- Protects the head of a safety laser scanner under the nose of a driverless sweeper from low steps.
- Heights are from the ground, distances from the rear axle and the centre line.
- The head is 74 mm across. Its lowest point is 167 mm high, its front 1,161 mm ahead of the axle.
- The scanner looks out level at 195 mm; nothing may stand in that plane. Kerbs of 150 mm must pass below.
- Two steel arms, 6 mm thick, end 1,170 mm ahead of the axle. Their inner faces are 58 mm from the centre line and their ends reach from 160 to 180 mm high.
- A bumper's face is 1,215 mm ahead; stay behind it.
- Load: 1,000 N rearward at the middle, the drive's peak push.
- 300 a year.

The bar joins the two arms' ends and takes the push as a beam. It is as high as the arms, from 160 to 180 mm, which leaves 10 mm over a kerb and 15 mm under the scan plane. That leaves the thickness to be settled.

The arms' middles are 122 mm apart, so the moment is 1,000 N × 122 mm / 4 = 30.5 N m. A bar 20 mm high and 8 mm thick sees 143 MPa; at 6 mm it would see 254 MPa and S235 would yield.

At 140 mm long, the bar stands 6 mm past each arm's outer face, which leaves room for a weld. It is a plain laser-cut rectangle with 3 mm corner radii. In front of the arms it clears the scanner's head by 9 mm and stays 37 mm behind the bumper's face.

The part in CadQuery (millimetres):

```python
"""Guard bar. x runs across from the centre line, y is the height from the ground, z runs rearward from the bar's front face, 1,178 mm ahead of the rear axle."""

import cadquery as cq

THICK = 8
HOOP_Y = 58
HOOP_T = 6
HOOP_Z = (160, 180)


def make_guard_bar():
    half = HOOP_Y + 2 * HOOP_T
    return (
        cq.Workplane("XY")
        .center(0, sum(HOOP_Z) / 2)
        .rect(2 * half, HOOP_Z[1] - HOOP_Z[0])
        .extrude(THICK)
        .edges("|Z")
        .fillet(3)
    )


result = make_guard_bar()
```
